Small landing wheel for a drone: this part carries the tyre on two bearings.

- Datum: the wheel's middle plane and axis.
- Tyre: foam-filled, 200 × 50 mm, bore 98 mm, 37.5 mm wide at the bead. It stretches a little, but not over a full flange.
- One side of the tyre is held by a separate ring: 112 mm outside, 72 mm bore, 4 mm thick, with six M5 screws on an 86 mm circle. Its outer face is 22 mm from the datum.
- Bearings: two double-row ball bearings, 12 × 32 × 15.9 mm, with their outer faces 22 mm either side of the datum.
- Load: 8 kN on landing.
- Speed: 22 m/s, about 2,100 rpm. There is no brake.
- Low mass is wanted. Salt water and grit.
- Eight a year.

A tyre that cannot pass a flange needs one open side. So the rim has a single fixed flange, 112 mm across, and the tyre slides on from the other side before the ring is screwed on.

The part is round throughout and is turned from 6061-T6. The tyre's seat is 100 mm, so the 98 mm bore is stretched tight. Between flange and ring there are 36 mm for a 37.5 mm bead, which squeezes it 0.75 mm a side and keeps it from creeping. A 71.7 mm spigot centres the ring.

The bearing seats are 31.98 mm, a light press, and 15.9 mm deep against a shoulder with a 28 mm bore. Each bearing takes 4 kN, about 8 MPa on its seat.

Six 22 mm holes on a 66 mm circle save mass. They leave 6 mm to the bearing seats, 6 mm under the tyre, and 11 mm between holes. The M5 threads lie between them.

The model, in CadQuery:

```python
"""Wheel rim. The tyre slides on from the side without a flange."""

import cadquery as cq

RIM_SEAT = 100
RIM_FLANGE = (112, 44)
WHEEL_BEARING = (12, 32, 15.9)
FLANGE_T, FLANGE_PILOT, FLANGE_PCD = 4, 72, 86  # one flange is a ring, screwed on after the tyre
WHEEL_SEAT = 31.98


def half_section(points):
    """The section that is revolved about z, from (diameter, z) along its edge."""
    return cq.Workplane("XZ").polyline([(d / 2, z) for d, z in points]).close()


RIM_HOLES = (66, 22)

(flange, wide), seat, deep = RIM_FLANGE, WHEEL_SEAT, WHEEL_BEARING[2]
half, bead, pilot = wide / 2, wide / 2 - FLANGE_T, FLANGE_PILOT - 0.3
bore = [(seat + 1, half), (seat, half - 0.5), (seat, half - deep), (round(seat) - 4, half - deep)]
outside = [(pilot - 1, -half), (pilot, 0.5 - half), (pilot, -bead), (RIM_SEAT - 2, -bead), (RIM_SEAT, 2 - bead), (RIM_SEAT, bead), (flange, bead), (flange, half)]

rim = half_section(outside + bore + [(d, -z) for d, z in bore[::-1]]).revolve(360, (0, 0), (0, 1))
holes = cq.Workplane("XY").polarArray(RIM_HOLES[0] / 2, 0, 360, 6).circle(RIM_HOLES[1] / 2).extrude(wide, both=True)
flange_screws = (
    cq.Workplane("XY", origin=(0, 0, -bead))
    .polarArray(FLANGE_PCD / 2, 30, 360, 6)
    .circle(2.5)  # M5
    .extrude(12, both=True)
)

result = rim.cut(holes).cut(flange_screws)
```
